Please design the seat for a UCP206 pillow block; one pattern must serve four places in each ride, 240 a year. Datum is the middle of the bearing's foot. The foot is 165 x 44 mm and 16 thick, with 17 mm holes 60.5 mm to each side, and the shaft runs 42.9 mm from the seat's face.

Two seats lie on a 9.5 mm steel plate, which has 16 mm holes in line with the foot's. There the bearing may pull straight off with 3.5 kN. The other two are fixed under a 38.1 mm wide box tube that crosses the middle of the foot at right angles, so the foot's holes lie outside the tube. There it pulls off with 1.5 kN and pushes lengthwise with 1.5 kN at shaft height. The frames are mild steel, painted, outdoors.

Under the tube the seat is a small beam, and that case sets the section. One screw sees 1.5/2 + 1.5 x 42.9/121 = 1.3 kN, acting 41 mm outside the tube's edge: about 53 N m.

I cut the pad from 15.88 mm S235 plate, 166 x 44 mm, to match the foot. An 80 x 20 slot in the middle leaves 24 mm of width at the tube's edge, so the stress is 53 000 / 1009 = 53 MPa.

The foot's holes suit M14 screws, which I tap straight into the pad. The thickness gives more than one diameter of thread, so no nuts have to be held under a closed frame. Laser cutting leaves a flat blank, and only the two threads are machined. The pad is welded to plate or tube.

The model, in build123d:

```python
"""Bearing pad."""

import math
from build123d import *

T16 = 15.88
LEAD_IN = 0.5
PILLOW_BOLTS = 121
PAD_SIZE, PAD_WINDOW = (166, 44), (80, 20)


def peg(a, b, d):
    return Solid.make_cylinder(d / 2, (Vector(b) - Vector(a)).length, Plane(a, z_dir=Vector(b) - Vector(a)))


outline = RectangleRounded(*PAD_SIZE, 4) - SlotOverall(*PAD_WINDOW)
thickness = T16
holes = [((x, 0), 14) for x in (-PILLOW_BOLTS / 2, PILLOW_BOLTS / 2)]
cross = ()
lead = 0

with BuildPart() as part:
    with BuildSketch():
        add(outline)
        for point, d in [*holes, *[((0, 0), lead)] * bool(lead)]:
            with Locations(tuple(point)[:2]):
                Circle(d / 2, mode=Mode.SUBTRACT)
    extrude(amount=thickness)
    if lead:
        chamfer([edge for edge in part.edges().filter_by(GeomType.CIRCLE) if abs(2 * edge.radius - lead) < 0.001 and math.hypot(*tuple(edge.arc_center)[:2]) < 0.001], LEAD_IN)
    for a, b, d in cross:
        add(peg((*a, thickness / 2), (*b, thickness / 2), d), mode=Mode.SUBTRACT)

result = part.part
```
